We need the cover that gives a small camera quadcopter its face and hides the wiring on its deck. Take the floor under the craft's centre as datum, nose toward −y, z up.

It stands on a flat deck at z 84, in an oval seat 57.6 x 102 mm centred on y −5.5. The deck is 0.75 mm thick, with 1.6 mm holes at x 0, y −27 and 31, open from below.

Two coloured eyes are glued in from inside. Seen from the front, the left one's outline runs through x, z (8.2, 86.3), (12.8, 88.2), (17.8, 92.6), (13, 90.6), (8.2, 89.3); the right one mirrors it. A fin is glued on top by two 1.8 mm pegs at y 2 and 22.

Blades sweep circles of 62.5 mm radius round (±75, ±75); stay outside them. The craft weighs up to 160 g and may fall 1 m on its back. Yearly need: 100,000.

Three pieces are glued to this cover, which rules out PP. ABS takes glue, moulds with a good surface and stands knocks. The wall is 0.9 mm.

The shape is a dome, 56 mm wide and 101 mm long, with a slightly larger hood stepping up behind y = −10. Its widest oval fits the deck's seat with a little play and stays about 2 mm outside the blade circles in plan.

Two bosses of 3.1 mm hang from the roof to the rim, over the deck's holes. Their 1.1 mm pilots take 1.4 mm thread-forming screws from below, so no screw shows outside.

The eye windows are cut straight along y, 0.12 mm larger than the eyes all round, and one slide in the mould forms both. The peg holes are 2.05 mm, which leaves room for glue. Everything else draws along z.

The part in CadQuery (millimetres):

```python
"""Canopy."""

import math
import cadquery as cq

PILOT_D = 1.1
BOSS_D = 3.1
CANOPY_WALL = 0.9
CANOPY_Z, CANOPY_Y, CANOPY_DROP = 84, -5.5, 1.5  # rim, middle, and how far the ovoid's centre lies under the rim
DOME, HOOD = (28, 50.5, 19.5), (28.6, 50.9, 21.1)  # half axes
HOOD_FRONT_Y, HOOD_STEP_R = -10, 31
CANOPY_SCREW_Y = (-27, 31)
EYE = ((8.2, 86.3), (12.8, 88.2), (17.8, 92.6), (13, 90.6), (8.2, 89.3))  # x, z: lower edge outward, upper edge back
EYE_BACK_Y = -31
EYE_PLAY = 0.12
FIN_Z = 103.6
FIN_PEG_Y, FIN_PEG_D = (2, 22), 1.8


def tan(degrees):
    return math.tan(math.radians(degrees))


def polar(radius, degrees, z=0):
    return cq.Vector(radius * math.cos(math.radians(degrees)), radius * math.sin(math.radians(degrees)), z)


def post(d, z0, z1, draft=0.6):
    """A round post or core pin, d across at its free end z1 and wider at its root z0."""
    height = abs(z1 - z0)
    root = d / 2 + height * tan(draft)
    plane = cq.Plane(origin=(0, 0, z0), xDir=polar(1, 37), normal=(0, 0, z1 - z0))
    solid = cq.Solid.makeCone(root, d / 2, height) if draft else cq.Solid.makeCylinder(d / 2, height)
    return solid.moved(plane.location)


def posts(ys, solid):
    """Copies of a post along the middle of the canopy."""
    return cq.Workplane("XY").pushPoints([(0, y) for y in ys]).eachpoint(lambda loc: solid.moved(loc))


def above(z):
    """All the space over z that the canopy can take up."""
    return cq.Workplane("XY", origin=(0, 0, z)).box(100, 200, 100, centered=(True, True, False))


def ovoid(half_axes, inset):
    ball = cq.Workplane("XY").sphere(1).rotate((0, 0, 0), (0, 1, 0), 90).rotate((0, 0, 0), (0, 0, 1), 90)
    egg = ball.val().transformGeometry(cq.Matrix([[half_axes[0] - inset, 0, 0, 0],
                                                  [0, half_axes[1] - inset, 0, CANOPY_Y],
                                                  [0, 0, half_axes[2] - inset, CANOPY_Z - CANOPY_DROP]]))
    return cq.Workplane(obj=egg).intersect(above(CANOPY_Z - 1))


def canopy_hull(inset):
    """The dome, and the hood that steps up behind it."""
    step = post(2 * (HOOD_STEP_R - inset), CANOPY_Z - 3, CANOPY_Z + HOOD[2], 3)
    return (
        ovoid(HOOD, inset)
        .intersect(posts([HOOD_FRONT_Y + HOOD_STEP_R], step))
        .union(ovoid(DOME, inset))
    )


def eye_prism(grow):
    """An eye's outline, drawn forward through the canopy."""
    eye = (
        cq.Workplane("XZ", origin=(0, EYE_BACK_Y, 0))
        .moveTo(*EYE[0])
        .threePointArc(EYE[1], EYE[2])
        .threePointArc(EYE[3], EYE[4])
        .close()
        .val()
    )
    eye = eye.fillet2D(0.35, eye.Vertices()).offset2D(grow)[0]
    return cq.Workplane(obj=cq.Solid.extrudeLinear(eye, [], cq.Vector(0, -DOME[1], 0)))


bosses = canopy_hull(CANOPY_WALL / 2).intersect(posts(CANOPY_SCREW_Y, post(BOSS_D, CANOPY_Z + HOOD[2], CANOPY_Z)))
eye = eye_prism(EYE_PLAY)
canopy = (
    canopy_hull(0)
    .cut(canopy_hull(CANOPY_WALL))
    .intersect(above(CANOPY_Z))
    .union(bosses)
    .cut(posts(CANOPY_SCREW_Y, post(PILOT_D, CANOPY_Z - 1, CANOPY_Z + 7, 0)))
    .cut(posts(FIN_PEG_Y, post(FIN_PEG_D + 0.25, CANOPY_Z + 5, FIN_Z + 5, 0)))
    .cut(eye)
    .cut(eye.mirror("YZ"))
)

result = canopy
```
